- The outward-facing skin of a robot's flipper-shaped arm. It closes a matching inner skin that holds the shoulder's hub, and visitors see and touch it.
- Datum: the shoulder axis, with the arm hanging; x is measured from the robot's middle plane.
- The inner skin's edge is symmetrical front to back. Width and x of the edge: 130 mm at x = 242 (15 mm below the axis), 126 at 252 (90 below), 104 at 256 (190 below), 66 at 243 (290 below). The arm ends 60 mm above and 346 mm below the axis, both ends rounded.
- The inner skin has 3.2 mm screw holes on its centreline, 85, 190 and 280 mm below the axis. Their bosses end at x = 253, 258 and 247, about 2 mm outside the edge.
- Children pull the tip with 50 N in any direction.
- 600 a year; the same part for both arms.

The skin is doubly curved, visible, and needs bosses inside and a true edge all round. Injection-moulded ABS gives all of that, and one mould serves both arms.

The part ends at the arm's widest line and leans in from there by 1.5 degrees, so it leaves the mould without slides. The wall is 2.4 mm, but 1.7 to 2.1 mm under the screw holes and 1.7 mm in the grooves round their bosses.

Strength comes from joining the skins into a closed box, so the edge is left plain for a solvent weld all round. Near the shoulder a 50 N pull gives about 15,000 N mm. Taking each skin as a strip 110 mm wide, 34 mm apart, that is 15,000 / (110 × 2.4 × 34) = 1.7 MPa.

Three bosses, 6 mm at the tip with 2.3 mm holes, take 2.9 mm tapping screws from the inner side. They draw the skins together while the weld sets, and leave no screw on the visible face. Each boss stops about 2 mm short of the seam, 0.3 mm from the inner skin's boss, so that the edges meet first. If the bosses touched just as the edges do, the screws would press boss on boss, and a boss moulded 0.1 mm long would hold the weld open.

On a plain skin such bosses are likely to leave sink marks on the visible face. Their walls are about 2.1 mm thick at the root, nearly 90% of the skin's 2.4 mm, where 60% is the usual limit. So the holes run 0.3 to 0.7 mm into the skin, and each root has a groove round it in the skin's inside, 1.5 mm wide and 0.7 mm deep. The thickest spot at a root is then 2.6 mm, the same as walls at 60% give on a plain skin. With no groove, and holes that stop short of the skin, it would be 3.4 mm.

CAD program (CadQuery, mm):

```python
"""Flipper outer."""

import math
import cadquery as cq

FLIPPER = ((-60, -60, 60, 226, 260, 2.4, 238), (15, -65, 65, 228, 264, 2.4, 242), (45, -66, 66, 231, 267, 2.4, 246), (90, -63, 63, 237, 272, 2.4, 252), (140, -58, 58, 242, 275, 2.3, 257),
           (190, -52, 52, 242, 274, 2.3, 256), (240, -44, 44, 239, 269, 2.2, 252), (290, -33, 33, 231, 258, 2.2, 243), (346, -20, 20, 214, 237, 2.2, 225))
FLIPPER_ENDS = dict(start=(60, "z"), end=(20, "dome"))
FLIPPER_WALL = 2.4
FLIPPER_SCREWS = (85, 190, 280)  # below the shoulder
BOSS_GAP = 0.3  # between the bosses of both skins, so that the edges meet first
GROOVE_DEPTH = 0.7  # round each boss's root, against sink marks on the visible face


def tan(degrees):
    return math.tan(math.radians(degrees))


def rod(d, z0, z1, place, d1):
    """A cone along the z of place."""
    return cq.Solid.makeCone(d / 2, d1 / 2, z1 - z0, cq.Vector(0, 0, z0), cq.Vector(0, 0, 1)).moved(place)


def bisect(values, v):
    """How many of the rising values are at most v."""
    return sum(1 for u in values if u <= v)


def faired(rows, z):
    """The values of a table of rows at z, on a smooth curve through them."""
    k = min(max(bisect([r[0] for r in rows], z) - 1, 0), len(rows) - 2)
    rate = lambda i, j: (rows[min(i + 1, len(rows) - 1)][j] - rows[max(i - 1, 0)][j]) / (rows[min(i + 1, len(rows) - 1)][0] - rows[max(i - 1, 0)][0])
    h = rows[k + 1][0] - rows[k][0]
    t = (z - rows[k][0]) / h
    return [(1 + 2 * t) * (1 - t) ** 2 * rows[k][j] + t * (1 - t) ** 2 * h * rate(k, j) + t * t * (3 - 2 * t) * rows[k + 1][j] + t * t * (t - 1) * h * rate(k + 1, j) for j in range(1, len(rows[0]))]


def section(x, y0, y1, z0, z1, n, mid, slope):
    """The upper half of a limb's outline across X at x: y0 to y1 wide at height mid, up to z1 high. It leans in from mid by slope, the draft."""
    y, half, high = (y0 + y1) / 2, (y1 - y0) / 2, z1 - mid
    lean = min(slope * abs(high), 0.6 * half)
    turns = [k * math.pi / 400 for k in range(401)]
    rise = [abs(math.sin(t)) ** (2 / n) if 0 < k < 400 else 0 for k, t in enumerate(turns)]
    fine = [cq.Vector(x, y + (half - lean * r) * math.copysign(abs(math.cos(t)) ** (2 / n), math.cos(t)), mid + high * r) for t, r in zip(turns, rise)]
    run = [0]
    for a, b in zip(fine, fine[1:]):
        run.append(run[-1] + (b - a).Length)
    spots = [(bisect(run, s := run[-1] * k / 12) - 1, s) for k in range(1, 12)]
    points = [fine[0], *(fine[i] + (fine[i + 1] - fine[i]) * ((s - run[i]) / (run[i + 1] - run[i])) for i, s in spots), fine[-1]]
    ways = [cq.Vector(0, -lean, way * high).normalized() * (run[-1] / 12) for way in (1, -1)]
    arch = cq.Edge.makeSpline(points, tangents=ways, parameters=[float(k) for k in range(13)], scale=False)
    return cq.Wire.assembleEdges([arch, cq.Edge.makeLine(cq.Vector(x, y0, mid), cq.Vector(x, y1, mid))])


def rounded(rows, tip, depth, how):
    """Rows that close a limb's end over depth: a "dome", or a barrel about "z"."""
    out = []
    for f in (0.12, 0.2, 0.3, 0.4, 0.5, 0.6, 0.7, 0.8, 0.87, 0.93, 0.97, 0.99, 1):
        x = tip + depth * (1 - math.sqrt(1 - f * f))
        y0, y1, z0, z1, n, mid = faired(rows, x)
        y, fz = (y0 + y1) / 2, f if how == "dome" else 1 - (1 - f) ** 3 * 1.2
        out.append((x, y + (y0 - y) * f, y + (y1 - y) * f, mid + (z0 - mid) * fz, mid + (z1 - mid) * fz, n, mid))
    return out


def even(rows):
    """Rows at even steps, on curves that pass through the given ones and never overshoot them."""
    steps = [math.hypot(b[0] - a[0], max(abs(v - u) for u, v in zip(a[1:5], b[1:5]))) for a, b in zip(rows, rows[1:])]
    rates = [[(v - u) / h for u, v in zip(a, b)] for a, b, h in zip(rows, rows[1:], steps)]
    slopes = [rates[0], *([2 * p * q / (p + q) if p * q > 0 else 0 for p, q in zip(a, b)] for a, b in zip(rates, rates[1:])), rates[-1]]
    out, count = [], 36
    for i in range(count):
        s, k = i * sum(steps) / (count - 1), 0
        while k < len(steps) - 1 and s > steps[k]:
            s, k = s - steps[k], k + 1
        t, h = s / steps[k], steps[k]
        out.append([(1 + 2 * t) * (1 - t) ** 2 * a + t * (1 - t) ** 2 * h * p + t * t * (3 - 2 * t) * b + t * t * (t - 1) * h * q for a, b, p, q in zip(rows[k], rows[k + 1], slopes[k], slopes[k + 1])])
    return out


def laid(rows, wall, start, end):
    """A limb's rows, moved in by wall, with both ends closed."""
    slope = lambda k, i: (rows[min(k + 1, len(rows) - 1)][i] - rows[max(k - 1, 0)][i]) / (rows[min(k + 1, len(rows) - 1)][0] - rows[max(k - 1, 0)][0])
    rows = [(r[0], *(r[i] + wall * math.hypot(1, slope(k, i)) * (1 if i % 2 else -1) for i in range(1, 5)), *r[5:]) for k, r in enumerate(rows)]
    return even(rounded(rows, rows[0][0] + wall, start[0] - wall, start[1]) + rows[1:-1] + rounded(rows, rows[-1][0] - wall, wall - end[0], end[1])[::-1])


def limb(rows, start, end, plane, wall=0.0, draft=1.5):
    """A smooth solid along the plane's X, above the widest line. With wall, the room inside, which reaches 1 past that line."""
    rows = [(*r[:6], r[6] - (wall > 0)) for r in laid(rows, wall, start, end)]
    near = [(rows[max(k - 1, 0)], rows[min(k + 1, len(rows) - 1)]) for k in range(len(rows))]
    steep = [min(math.hypot(1, max(abs(b[1] - a[1]), abs(b[2] - a[2])) / (b[0] - a[0])), 4) for a, b in near]
    place = cq.Location(plane)
    return cq.Solid.makeLoft([section(*r, tan(draft) * s).moved(place) for r, s in zip(rows, steep)])


FLIPPER_PLANE = cq.Plane(origin=(0, 0, 0), xDir=(0, 0, -1), normal=(1, 0, 0))
IN = (-1, 0, 0)


def boss(d, length, place):
    """A boss with draft that ends at place and stands on what lies under it."""
    return rod(d + 2 * length * tan(0.6), -length, 0, place, d)


def core_pin(d, length, place):
    return rod(d - 2 * length * tan(0.55), -length, 1, place, d + 2 * tan(0.55))


def flipper_seam(depth):
    """The x of the flipper's seam, so far below the shoulder."""
    return faired(FLIPPER, depth)[5]


FLIPPER_JOINTS = [cq.Location(cq.Plane(origin=(round(flipper_seam(d)), 0, -d), xDir=(0, 1, 0), normal=IN)) for d in FLIPPER_SCREWS]  # on the seam, to the nearest mm; the inner skin's bosses end 2 outside these points


def flipper_outer_body():
    return cq.Workplane(obj=limb(FLIPPER, plane=FLIPPER_PLANE, **FLIPPER_ENDS))


def flipper_outer_room():
    hollow = cq.Workplane(obj=limb(FLIPPER, plane=FLIPPER_PLANE, wall=FLIPPER_WALL, **FLIPPER_ENDS))
    tips = [p * cq.Location((0, 0, -2 - BOSS_GAP)) for p in FLIPPER_JOINTS]
    room = hollow
    for p in tips:
        room = room.union(hollow.translate((GROOVE_DEPTH, 0, 0)).intersect(core_pin(9.6, 25, p)))  # the grooves follow the skin, and are 1.5 wide once the bosses are taken out
    for p in tips:
        room = room.cut(boss(6, 25, p))
    for d, p in zip(FLIPPER_SCREWS, tips):
        room = room.union(core_pin(2.3, faired(FLIPPER, d)[3] - flipper_seam(d) - FLIPPER_WALL - 1.6, p))  # they run a little into the skin
    return room


body = flipper_outer_body()
room = flipper_outer_room()

result = body.cut(room)
```
